The outer skin of the right leaf of a robot's double door, seen by patients and wiped daily; it must meet UL 94 V-0. Take x from the doors' middle and heights from the floor. The body around it is bowed to a radius of 700 mm. Beside and below the leaf it slopes in to 696 mm at the opening's edge; above 810 it leans back by 3°, which makes 2 mm at the head. The opening reaches x = 231, its head is at 850, and its lower edge rises from 235 in the middle through 239 at x = 122 to 265 at x = 210. The left leaf begins at x = -1. Inside, a bonded metal frame with its faces on a 695 mm radius takes all door loads: bars at heights of 306 to 321, 701 to 716 and 821 to 833, and an upright at x = 19 to 69. Without power, fingers must get behind the head near the middle. A plastic pocket stands on the top bar there, at x = 2 to 118, with its floor at 839 and its wall 7 mm behind the skin. 300 a year.

With the frame carrying the loads, the skin only has to hold its shape and take knocks. It is 3 mm V-0 ABS with its inner face on the frame's 695 mm radius. The outer face is then at 698 mm. That is 2 mm behind the body's bow, so a trolley's flat side slides past, and level with the body at the head. But the opening's edge at the side and below lies at 696 mm, so the leaf stands 2 mm proud of it, and a trolley's corner would catch on a square edge there. So the leaf's edge is rounded to 2 mm on the outside after routing, and the corner rides over it. The rounding cutter runs on round the head and the notch; only the meeting edge at x = 1 stays square, since the other leaf lies level with it.

At 300 a year a one-sided forming tool is enough. Forming the curve hot also matters for the bond: a flat sheet sprung into place would keep pulling at it.

The outline is routed. It runs from x = 1 to 227 and up to 848 mm, which leaves 2 mm to the other leaf, 4 mm at the side and below, and 2 mm at the head. Near the middle the head drops by 9 mm as far as x = 99, then rises at 45°. That opens the 2 mm gap to 11 mm for fingertips. But with the pocket's floor level with the notch's edge at 839 mm, they find nothing to pull on. So the pocket's designer is asked to leave out its floor from x = 12, where the top bar begins: the bar at 833 mm is then the floor, and the skin stands 6 mm above it as a lip. The 7 mm behind the lip are still too tight for a fingertip, which is some 10 mm thick. So from x = 76, past the latch's strike plate, the pocket's wall is to stand 20 mm behind the skin, where the top bar still carries it. The leaf can be pulled open by hand only with both changes to the pocket; the skin's notch suits them as it is. The notch's corners are rounded to 8 mm, the leaf's upper outer corner to 14 mm.

CAD program (FreeCAD, mm):

```python
"""Door skin right."""

import math

import FreeCAD as App
import Part
from FreeCAD import Vector

HALF = 267
FRONT = -350
BOW = 700
CORNER = 40
WALL = 3
BOW_Y = FRONT + BOW
CORNER_Y = BOW_Y - math.sqrt((BOW - CORNER) ** 2 - (HALF - CORNER) ** 2)
SLOT_Z = (136, 198)
DOOR_HALF = 227
DOOR_FOOT = 239
DOOR_TOP = 848
DOOR_CORNER = 14
DOOR_SINK = 2
DOOR_SEAM = 2
FOOT_R, FOOT_SWEEP, RISE_R, RISE_SWEEP = 2000, 3.5, 200, 26
NOTCH_HALF = 108
NOTCH_DEEP = 9
NOTCH_ROUND = 8
DOOR_IN = DOOR_SINK + WALL  # the skin's inner face
DOOR_ROUND = 2  # on the outer edge, so that a trolley's corner rides over it


def arc(x, z, radius, start, end):
    """An arc in the XZ plane about (x, z), from one angle to another in degrees."""
    angles = [math.radians(a) for a in (start, (start + end) / 2, end)]
    return Part.Arc(*[Vector(x + radius * math.cos(a), 0, z + radius * math.sin(a)) for a in angles])


def line(start, end):
    return Part.LineSegment(start, end).toShape()


def along_y(face, start=FRONT - 30, end=CORNER_Y + 20):
    """A front view's outline, drawn through the front wall."""
    return face.translated(Vector(0, start, 0)).extrude(Vector(0, end - start, 0))


def leaf_outline():
    """The right leaf, with its half of the finger notch."""
    seam_x = DOOR_SEAM / 2
    sweep = math.radians(FOOT_SWEEP)
    turn = math.radians(FOOT_SWEEP + RISE_SWEEP)

    # The foot curves up into the side in three tangent arcs
    foot_z = DOOR_FOOT + FOOT_R
    foot = arc(0, foot_z, FOOT_R, math.degrees(math.asin(seam_x / FOOT_R)) - 90, FOOT_SWEEP - 90)
    rise_x = (FOOT_R - RISE_R) * math.sin(sweep)
    rise_z = foot_z - (FOOT_R - RISE_R) * math.cos(sweep)
    rise = arc(rise_x, rise_z, RISE_R, FOOT_SWEEP - 90, FOOT_SWEEP + RISE_SWEEP - 90)
    heel_r = (DOOR_HALF - rise_x - RISE_R * math.sin(turn)) / (1 - math.sin(turn))
    heel_z = rise_z - (RISE_R - heel_r) * math.cos(turn)
    heel = arc(DOOR_HALF - heel_r, heel_z, heel_r, FOOT_SWEEP + RISE_SWEEP - 90, 0)

    corner = arc(DOOR_HALF - DOOR_CORNER, DOOR_TOP - DOOR_CORNER, DOOR_CORNER, 0, 90)

    # The notch's 45 degree end, rounded at its top and bottom
    setback = NOTCH_ROUND * math.tan(math.radians(22.5))
    notch_z = DOOR_TOP - NOTCH_DEEP
    notch_top = arc(NOTCH_HALF + setback, DOOR_TOP - NOTCH_ROUND, NOTCH_ROUND, 90, 135)
    notch_bottom = arc(NOTCH_HALF - NOTCH_DEEP - setback, notch_z + NOTCH_ROUND, NOTCH_ROUND, -45, -90)
    seam_top = Vector(seam_x, 0, notch_z)

    return Part.Face(Part.Wire([
        foot.toShape(),
        rise.toShape(),
        heel.toShape(),
        line(heel.EndPoint, corner.StartPoint),
        corner.toShape(),
        line(corner.EndPoint, notch_top.StartPoint),
        notch_top.toShape(),
        line(notch_top.EndPoint, notch_bottom.StartPoint),
        notch_bottom.toShape(),
        line(notch_bottom.EndPoint, seam_top),
        line(seam_top, foot.StartPoint),
    ]))


side = 1

base = Vector(0, BOW_Y, SLOT_Z[1])
skin = Part.makeCylinder(BOW - DOOR_SINK, DOOR_TOP, base).cut(Part.makeCylinder(BOW - DOOR_IN, DOOR_TOP, base))
skin = skin.common(along_y(leaf_outline())).Solids[0]

# The outer face's edges, but for the one where the leaves meet
outside = [
    e for e in skin.Edges
    if all(math.hypot(v.X, v.Y - BOW_Y) > BOW - DOOR_SINK - 0.1 for v in e.Vertexes)
    and e.CenterOfMass.x > DOOR_SEAM
]
skin = skin.makeFillet(DOOR_ROUND, outside)
if side < 0:
    skin = skin.mirror(Vector(0, 0, 0), Vector(1, 0, 0))

result = skin
Part.show(result)
```
